Design the crossbar that lifts and lowers all twelve pistons of a hand-held pipette together. The datum is its underside at zero volume, on the centre line; x runs along the row.

- Pistons: at x = ±4.5 to ±49.5 mm in 9 mm steps, alternately 5.5 mm behind and in front. They enter from the back and front faces. Each has a 2.5 mm neck between a 4 mm shoulder and, 2.95 mm higher, a 5.5 mm head. A 1.5 mm O-ring under the head must be squeezed to 1.25 mm, to leave no play.
- Drive: a central M5 × 0.8 stud, 10 mm long, entering from above through an 8 mm bore in the frame's beam and the neck on top of it.
- Travel: 2.5 mm down, 16.5 mm up.
- Frame, in one piece: posts 14 mm wide with inner faces at x = ±56 mm. Its beam's underside is at 26.5 mm out to x = ±21, falling to 22 mm from ±41. The bar goes in from the front and must not turn.
- Case: 22 mm of depth at the ends.
- Load: 1 N a piston, 2 N at motor stall. A sag of 0.1 mm loses 7.9 µL.
- Autoclave, 121 °C; 6,000 a year.

Sag at the outer pistons goes straight into the volume, so stiffness comes first. PPS-GF40 gives that at low weight and bears the autoclave. It is injection moulded, with the M5 thread formed by an unscrewing core.

A 2 mm plate carries the pistons and a 3 mm rib stiffens it. At stall the middle sees 2 N × 162 mm = 324 N mm, which the rib alone, 7.5 mm high, would take at about 12 MPa. Bending fades toward the ends, so the rib's top drops from 9.5 to 5 mm above the underside there and clears the deeper beam by 0.5 mm. Only the central boss and its short block reach 10 mm, and they form the upper stop.

Six slots open to each face, 2.7 mm wide for the 2.5 mm necks. A nest 0.3 mm deep catches each O-ring and leaves 1.7 mm of plate, so the ring is squeezed to 1.25 mm and draws the shoulder up.

A fork at one end straddles a post with 0.1 mm a side. The bar is then 111.7 mm long and passes the 112 mm opening; a second fork would not.

The part in FreeCAD (millimetres):

```python
"""Piston rail. Each piston's neck is pushed into a slot until its O-ring drops into a nest. A fork on one of the frame's posts keeps it from turning."""

import math

import FreeCAD as App
import Part
from FreeCAD import Vector

DRAFT = 0.6
PLAY = 0.2
CHANNELS, PITCH = 12, 9  # pitch 9, a row of a 96-well plate
OFFSET = 5.5
STEM_NECK = 2.5
RAIL_T = 2
RAIL_H = 10
STUD_D = 5
STEM_CORD = 1.5
NEST = 0.3
CHANNEL_AT = [((k - (CHANNELS - 1) / 2) * PITCH, 180 * (k % 2)) for k in range(CHANNELS)]
CHANNEL_PLACES = [App.Placement(Vector(x, 0, 0), App.Rotation(Vector(0, 0, 1), turn)) for x, turn in CHANNEL_AT]
POST_IN = 56
HAUNCH, HAUNCH_X = 4.5, (21, 41)  # the beam deepens toward its posts as the rail's rib falls
NECK_BORE = 8


def post(d, start, end, taper=DRAFT):
    """A round post or hole, d across at start, that narrows toward end."""
    height = abs(end - start)
    inset = height * math.tan(math.radians(taper))
    return Part.makeCone(d / 2, d / 2 - inset, height, Vector(0, 0, start), Vector(0, 0, end - start))


def block(size, start, end, taper=DRAFT):
    """A rectangular rib, of that size at start, that narrows toward end."""
    x, y = size[0] / 2, size[1] / 2
    inset = (end - start) * math.tan(math.radians(taper))
    # a wedge narrows along y, so it is stood up along z
    wedge = Part.makeWedge(-x, start, -y, inset - y, inset - x, x, end, y, y - inset, x - inset)
    return wedge.rotated(Vector(0, 0, 0), Vector(1, 0, 0), 90)


def mirrored(half):
    return [*half, *[(-x, y) for x, y in reversed(half)]]


end, edge, seat, top = POST_IN - 2, 9.5, (STEM_NECK + PLAY) / 2, RAIL_H - 0.5

# rib, lower toward its ends
outline = mirrored([(end, 0), (end, top - HAUNCH), (HAUNCH_X[1], top - HAUNCH), (HAUNCH_X[0], top)])
points = [Vector(x, -edge / 2, z) for x, z in outline]
side_view = Part.Face(Part.makePolygon(points + points[:1])).extrude(Vector(0, edge, 0))
rib = block((2 * end - 1, 3), RAIL_T, top).common(side_view)

# plate, with a fork at its +x end
plate = Part.makeBox(2 * end, 2 * edge, RAIL_T, Vector(-end, -edge, 0))
corners = [e for e in plate.Edges
           if e.CenterOfMass.x < -end + 0.01 and abs(e.CenterOfMass.z - RAIL_T / 2) < 0.01]
plate = plate.makeFillet(1, corners)
prongs = []
for side in (-1, 1):
    prong = Part.makeBox(7.4, 2.4, RAIL_T, Vector(end - 3.7, side * (edge - 1.2) - 1.2, 0))
    corners = [e for e in prong.Edges
               if e.CenterOfMass.x > end + 3.69 and abs(e.CenterOfMass.z - RAIL_T / 2) < 0.01]
    prongs.append(prong.makeFillet(0.5, corners))
plate = plate.multiFuse(prongs).removeSplitter()

# slots for the necks, and nests for the O-rings
walls = Part.makePolygon([Vector(x, y, 0) for x, y in mirrored([(seat, OFFSET), (seat + 0.1, edge)])])
arc = Part.Arc(Vector(-seat, OFFSET, 0), Vector(0, OFFSET - seat, 0), Vector(seat, OFFSET, 0)).toShape()
slot = Part.Face(Part.Wire([arc, *walls.Edges])).extrude(Vector(0, 0, RAIL_T))
nest = post(STEM_NECK + 2 * STEM_CORD, RAIL_T, RAIL_T - NEST, taper=30).translated(Vector(0, OFFSET, 0))
plate = plate.cut([slot.transformed(place.toMatrix()) for place in CHANNEL_PLACES])
plate = plate.cut([nest.transformed(place.toMatrix()) for place in CHANNEL_PLACES])

rail = plate.multiFuse([
    rib,
    post(NECK_BORE + 0.4, 0, RAIL_H),
    block((3 * STUD_D, 3.4), RAIL_T, RAIL_H),
])
rail = rail.cut(Part.makeCylinder(STUD_D / 2, RAIL_H))  # M5

result = rail.removeSplitter()
Part.show(result)
```
